In a winch, a steel gear ring must stand still while the motor works, and turn slowly when someone cranks by hand. This part joins that ring to the hand-driven worm.

Positions count from the floor of the housing bore, along the ring's axis.
- Ring: 92.08 mm outside, wall about 3.5 mm at its tooth roots, from 0.5 to 22 mm.
- Housing, aluminium: 98 mm bore up to 7.5 mm, then 110 mm. The part must turn in the 98 mm bore with 0.05 to 0.1 mm of play and locate the ring endwise on the floor.
- Worm: steel, single start, right-hand, axial pitch 4.72 mm, pitch diameter 24 mm, lead angle 3.6 degrees. Its axis lies at 15 mm, 63.1 mm from the ring's axis.
- Torque: 95 Nm, held for minutes; cranking is rare. Greased.
- The shop's hobber feeds only along the gear's axis.
- 300 a year.

The centre distance leaves a pitch diameter of 2 × (63.1 − 12) = 102.2 mm. At a pitch of 4.72 mm that makes 68 teeth.

The part slides on a steel worm and in an aluminium bore, so it is phosphor bronze, turned from tube and hobbed. The teeth are 14 mm wide, centred on the worm, and carry 95/0.0511 = 1,860 N. As the hobber cannot cut a throat, they are straight helical and must bed in. That is acceptable for rare cranking, not for continuous drive.

The rim is bored 92 mm and shrunk on the ring with 0.08 mm of interference. Four 4 mm holes take pins that back up the shrink fit.

The plain end is both journal and thrust face. Shrinking swells the thin bronze by about 0.06 mm, so the journal is turned to 97.86 mm and ends with about 0.08 mm of play. It is only 8 mm long, so the wheel can tilt slightly under load.

CAD program (FreeCAD, mm):

```python
"""Worm wheel, drawn along Z. The floor of the housing bore, from which the brief counts, lies at z = -90."""

import FreeCAD as App
import Part
from FreeCAD import Vector
from math import acos, atan2, cos, degrees, pi, radians, sin, tan


def polar(r, angle):
    return Vector(r * cos(radians(angle)), r * sin(radians(angle)), 0)


WORM_Z = -75
JOURNAL_D = 98
JOURNAL_Z = -90
BACKLASH = 0.08
WORM_MODULE = 1.5
WHEEL_TEETH = 68
WORM_D = 24
WORM_HELIX = degrees(atan2(WORM_MODULE, WORM_D))
WORM_LEAD = pi * WORM_MODULE / cos(radians(WORM_HELIX))
WHEEL, WHEEL_W, WHEEL_SEAT = (WORM_LEAD / pi, WHEEL_TEETH, 0, 105.2), 14, 92
WHEEL_PIN, WHEEL_PIN_Z = 4, -86


def flank(gear, r, thin):
    """Half the angle of a 20 degree involute tooth at radius r."""
    module, count, shift, _ = gear
    pressure = radians(20)
    roll = acos(min(1, module * count / 2 * cos(pressure) / r))
    return degrees((pi / 2 + 2 * shift * tan(pressure) - thin / module) / count + tan(pressure) - pressure - tan(roll) + roll)


def teeth(gear):
    """A gear's outline with a tooth on +X."""
    module, count, shift, tip_d = gear
    root = module * (count / 2 - 1.25 + shift)
    radii = [root, 0.6 * root + 0.2 * tip_d, tip_d / 2]
    half = [flank(gear, r, BACKLASH) for r in radii]
    edges = []
    for middle in (360 * k / count for k in range(count)):
        rise = [polar(r, middle - h) for r, h in zip(radii, half)]
        fall = [polar(r, middle + h) for r, h in zip(radii, half)]
        edges += [
            Part.Arc(rise[0], rise[1], rise[2]).toShape(),
            Part.LineSegment(rise[2], fall[2]).toShape(),
            Part.Arc(fall[2], fall[1], fall[0]).toShape(),
            Part.LineSegment(fall[0], polar(root, middle + 360 / count - half[0])).toShape(),
        ]
    return Part.Wire(edges)


WHEEL_Z, WHEEL_END = WORM_Z - WHEEL_W / 2, WORM_Z + WHEEL_W / 2

# A bronze rim, shrunk and pinned on the reaction ring; its plain end is journal and thrust face.
# It is hobbed straight in place of a throat, and beds in to the worm under the proof load
twist = degrees(WHEEL_W * tan(radians(WORM_HELIX)) / (WHEEL[0] * WHEEL_TEETH / 2))
outline = teeth(WHEEL)
ends = [
    outline.rotated(Vector(0, 0, 0), Vector(0, 0, 1), a).translated(Vector(0, 0, z))
    for z, a in ((WHEEL_Z, -twist / 2), (WHEEL_END, twist / 2))
]
rim = Part.makeLoft(ends, True, True)

# the journal swells to a running fit as the rim is shrunk on
journal = Part.makeCylinder((JOURNAL_D - 0.14) / 2, WHEEL_Z - JOURNAL_Z, Vector(0, 0, JOURNAL_Z))
seat = Part.makeCylinder(WHEEL_SEAT / 2, WHEEL_END - JOURNAL_Z, Vector(0, 0, JOURNAL_Z))
wheel = rim.fuse(journal).cut(seat)

# for spring pins through wheel and ring
for axis in (Vector(1, 0, 0), Vector(0, 1, 0)):
    start = Vector(0, 0, WHEEL_PIN_Z) - axis * (JOURNAL_D / 2)
    pins = Part.makeCylinder(WHEEL_PIN / 2, JOURNAL_D, start, axis)
    wheel = wheel.cut(pins)

result = wheel
Part.show(result)
```
